Needed: 600 rods a year, each joining a pneumatic piston to a crosshead. Datum: the floor of the piston's rod socket, z toward the crosshead.

- Piston: a socket 14 mm across and 5.5 mm deep above the datum. An M10 × 1 thread runs on below it and is open to a tool from the piston's underside down to z = −17. The joint must hold 8 bar.
- Crosshead: flat face at z = 89.95, with a pilot hole 9 mm wide and 3.5 mm deep. An M6 × 16 screw comes down through it, its head seated 6 mm above that face. Guide ways centre the crosshead, so the rod must not.
- Between them the rod slides through a 14 mm composite bush and a 14 × 22 × 5 lip seal, and is pushed through both at assembly.
- Force: 1.97 kN pull, from 8 bar and the closing spring with the jaws blocked open; 1.57 kN push. Side forces are carried elsewhere.
- Moist compressed air, 5 to 60 °C.

Moist air and a lip seal call for a smooth rod that does not rust. It is turned from quenched and tempered 420 stainless bar and ground to 13.97 mm.

The lower end has a 14 mm long M10 × 1 end with a relief 8.5 mm in diameter. That is the smallest solid section in the pull: 1,970/56.7 = 35 MPa. A 5 mm hexagon socket in the end face lets the rod be tightened from under the piston, without gripping the ground surface. Just above the shoulder, a groove takes an 11 × 1.5 O-ring that seals against the socket.

At the upper end a taper 1.4 mm long at 20° leads the rod through bush and seal. The shoulder carries the push. The spigot is 8.8 mm, loose by 0.2 mm in its pilot, so the ways can centre the crosshead. The M6 thread is 15 mm deep, and the screw engages 13 mm of it.

CAD program (OpenSCAD, mm):

```openscad
// Piston rod, from its threaded end: z = 0 here is z = -14 in the brief.

$fn = 96;
eps = 0.01;

// Threads: [major diameter, pitch, tap drill]
M6 = [6, 1, 5];
M10_FINE = [10, 1, 9];
// Seats: [diameter, depth]
// Tapped holes: [thread, the thread's length, the drill's depth], from the face

EDGE = 0.4;  // broken edges and the mouths of seats
MOUTH = 0.1;  // a countersink reaches this far past the thread
DRILL_POINT = 140;
GROUND_PLAY = 0.03;  // off the shaft, in ground fits
PIVOT_Z = 142;
CAM_IN = 17.5;  // the cam pin from the pivot, jaws parallel
CAM_DOWN = 19.5;
CAM_LEAN = 16.5;  // the slot's angle from the rod's line there
CAM_R = 60;  // and its radius
OVERTRAVEL = 2;  // degrees past parallel, so that the work stops the jaws and not the piston
CAM_CENTRE = [-CAM_IN - CAM_R * cos(CAM_LEAN), -CAM_DOWN + CAM_R * sin(CAM_LEAN)];

// How far the piston stands above its place with parallel jaws.
function piston_lift(jaw_angle) =
    let (
        x = CAM_CENTRE[0] * cos(jaw_angle) + CAM_CENTRE[1] * sin(jaw_angle),
        z = CAM_CENTRE[1] * cos(jaw_angle) - CAM_CENTRE[0] * sin(jaw_angle)
    )
    CAM_DOWN + z - sqrt(pow(CAM_R, 2) - pow(x + CAM_IN, 2));

RESERVE = floor(100 * abs(piston_lift(-OVERTRAVEL))) / 100;  // 3.05 down
CAM_Z = PIVOT_Z - CAM_DOWN;
CLIP_Z = 4.5;
CLIP_T = 2;
ROD_D = 14;
YOKE_UNDER = 0.5;
YOKE_PILOT = [9, 3.5];
YOKE_FLOAT = 0.2;  // on the rod's pilot: the guide ways centre the crosshead before its screw is tightened
CAP_Z = CLIP_Z + CLIP_T;
CAP_H = 8;
CAP_DISH = [43, 4];
PISTON_Z = CAP_Z + CAP_H - CAP_DISH[1] + RESERVE;
PISTON_H = 25;
ROD_SOCKET = [ROD_D, 5.5];
ROD_THREAD_L = 14;
ROD_RELIEF_D = 8.5;
ROD_RELIEF_W = 2;
ROD_Z = PISTON_Z + PISTON_H - ROD_SOCKET[1] - ROD_THREAD_L;
ROD_GROOVE_D = 11.6;
ROD_GROOVE_Z = 15.8;
ROD_GROOVE_W = 2.1;
ROD_SHOULDER = CAM_Z + YOKE_UNDER - ROD_Z;
ROD_SPIGOT_L = 3;
ROD_LEAD = 0.8;
ROD_TAPER_L = 1.4;  // leads the rod into its bush and seal
ROD_TAPER_ANGLE = 20;
ROD_TAPER_DROP = ROD_TAPER_L * tan(ROD_TAPER_ANGLE);
ROD_L = ROD_SHOULDER + ROD_SPIGOT_L;
ROD_HOLE = [M6, 15, 18.5];
ROD_KEY = 5;  // a hexagon socket, to tighten the rod in the piston
ROD_KEY_DEPTH = 5;
ROD_KEY_HOLE = 7;

function point_length(d) = d / 2 / tan(DRILL_POINT / 2);

// The room of a round hole below z = 0, from its [radius, depth] corners.
module cutter(section) {
    mouth = section[0];
    end = section[len(section) - 1];
    rotate_extrude()
        polygon([
            [0, eps - mouth[1]],
            [mouth[0], eps - mouth[1]],
            for (corner = section) [corner[0], -corner[1]],
            [0, -end[1] - point_length(2 * end[0])]
        ]);
}

module drilled(d, depth, lead) {
    cutter([[d / 2 + lead, 0], [d / 2, lead], [d / 2, depth]]);
}

// A tapped hole with its countersink.
module tapped(hole) {
    r = hole[0][0] / 2;
    core = hole[0][2] / 2;
    cutter([[r + MOUTH, 0], [r, MOUTH], [r, hole[1]], [core, hole[1]], [core, hole[2]]]);
}

module rod_body() {
    thread_r = M10_FINE[0] / 2;
    rod_r = (ROD_D - GROUND_PLAY) / 2;
    spigot_r = (YOKE_PILOT[0] - YOKE_FLOAT) / 2;
    rotate_extrude()
        polygon([
            [0, 0],
            [thread_r - ROD_LEAD, 0],
            [thread_r, ROD_LEAD],
            // thread relief
            [thread_r, ROD_THREAD_L - ROD_RELIEF_W],
            [ROD_RELIEF_D / 2, ROD_THREAD_L - ROD_RELIEF_W],
            [ROD_RELIEF_D / 2, ROD_THREAD_L],
            [rod_r - EDGE, ROD_THREAD_L],
            [rod_r, ROD_THREAD_L + EDGE],
            // O-ring groove
            [rod_r, ROD_GROOVE_Z],
            [ROD_GROOVE_D / 2, ROD_GROOVE_Z],
            [ROD_GROOVE_D / 2, ROD_GROOVE_Z + ROD_GROOVE_W],
            [rod_r, ROD_GROOVE_Z + ROD_GROOVE_W],
            // taper and spigot
            [rod_r, ROD_SHOULDER - ROD_TAPER_L],
            [rod_r - ROD_TAPER_DROP, ROD_SHOULDER],
            [spigot_r, ROD_SHOULDER],
            [spigot_r, ROD_L - EDGE],
            [spigot_r - EDGE, ROD_L],
            [0, ROD_L]
        ]);
}

difference() {
    rod_body();

    translate([0, 0, -eps])
        cylinder(r = ROD_KEY / 2 / cos(30), h = ROD_KEY_DEPTH + eps, $fn = 6);

    // half a facet round, so that no corner of the bore touches the socket's flats
    rotate([180, 0, 0])
        rotate(180 / $fn)
            drilled(ROD_KEY, ROD_KEY_HOLE, EDGE);

    translate([0, 0, ROD_L])
        tapped(ROD_HOLE);
}
```
